A robot's claw is built on a flat base plate that meets an upright strap at the wrist. The base already has a tongue bent down, held to the strap by one M3 screw 7 mm below the base's top face. It needs a second hold above, and that's this part.

Datum: the base's top face, at the strap's front face. The upper M3 screw in the strap is 7 mm up, on the centreline. The base offers two M3 holes, 7.5 mm forward and 5 mm to either side. The strap is 25 mm wide. The claw's cranks turn further forward, from about 10 mm off the strap, with their undersides 4.2 mm above the base.

When the fingertips push against something and the wrist servo stalls on a full battery, the joint sees 1.18 N m, so this part is pulled off the strap with about 84 N. One per robot, 300 a year, in dry rooms.

With one screw below, the claw could rock on the strap. A second screw 14 mm above it turns the 1.18 N m into a pull of 84 N, and a small angle brings that pull down to the base.

I cut it from 2 mm 5052 by laser and bend it once, to an inner radius of 2 mm. The upright leg is 20 mm wide with a round top of 11.5 mm radius, inside the strap's width. The foot ends 11 mm from the strap and lies 2.2 mm below the cranks, with its front corners rounded to 2 mm.

The pull acts about 6 mm above the foot's middle: 504 N mm at the two screw holes, where 13.6 mm of width or 9.1 mm³ is left, gives 56 MPa, far below yield. All three holes are 3.2 mm and lie close to the bend, so they are drilled after bending. The part is tumbled and left bright.

The model, in build123d:

```python
"""Claw flange. z = 0 on the base's top face; forward is -y, and the strap's front face lies at y = -44."""

from build123d import *

SHEET = 2
BEND_R = 2
BEND_OUT = BEND_R + SHEET
M3_HOLE = 3.2  # ISO 273, fine
HORN_PCR = 7  # the strap's M3 holes lie so far above and below the base's top face
BRACKET_CORNER = 2
L_REACH = 44
TONGUE_W, TONGUE_R = 20, 11.5
FLANGE_END, FLANGE_SCREW = 55, (5, 51.5)


def bend(width, corner, ways):
    """A square bend of sheet along x. corner: (y, z) of its outer faces; ways: to which side its legs run in y and z."""
    with BuildPart() as quarter:
        with BuildSketch(Plane.YZ):
            with Locations((corner[0] + ways[0] * BEND_OUT, corner[1] + ways[1] * BEND_OUT)):
                Circle(BEND_OUT)
                Circle(BEND_R, mode=Mode.SUBTRACT)
                Rectangle(BEND_OUT, BEND_OUT, align=tuple(Align.MAX if way > 0 else Align.MIN for way in ways), mode=Mode.INTERSECT)
        extrude(amount=width / 2, both=True)
    return quarter.part


def claw_tongue():
    """Half of the round face that is bolted to the strap; y runs from the end of its bend."""
    with BuildSketch() as tongue:
        with Locations((0, -BEND_OUT)):
            Circle(TONGUE_R)
        Rectangle(TONGUE_W, TONGUE_R, align=(Align.CENTER, Align.MIN), mode=Mode.INTERSECT)
        with Locations((0, HORN_PCR - BEND_OUT)):
            Circle(M3_HOLE / 2, mode=Mode.SUBTRACT)
    return tongue.sketch


FLANGE_SCREWS = [(x * FLANGE_SCREW[0], -FLANGE_SCREW[1]) for x in (-1, 1)]


def claw_flange_foot():
    with BuildSketch() as foot:
        with Locations((0, -FLANGE_END)):
            Rectangle(TONGUE_W, FLANGE_END - L_REACH - BEND_OUT, align=(Align.CENTER, Align.MIN))
        fillet(foot.vertices().group_by(Axis.Y)[0], BRACKET_CORNER)
        with Locations(*FLANGE_SCREWS):
            Circle(M3_HOLE / 2, mode=Mode.SUBTRACT)
    return foot.sketch


corner = bend(TONGUE_W, (-L_REACH, 0), (-1, 1))
with BuildPart() as flange:
    add(corner)
    extrude(claw_flange_foot(), SHEET, dir=(0, 0, 1))
    extrude(Plane((0, -L_REACH, BEND_OUT), x_dir=(1, 0, 0), z_dir=(0, -1, 0)) * claw_tongue(), SHEET)

result = flange.part
```
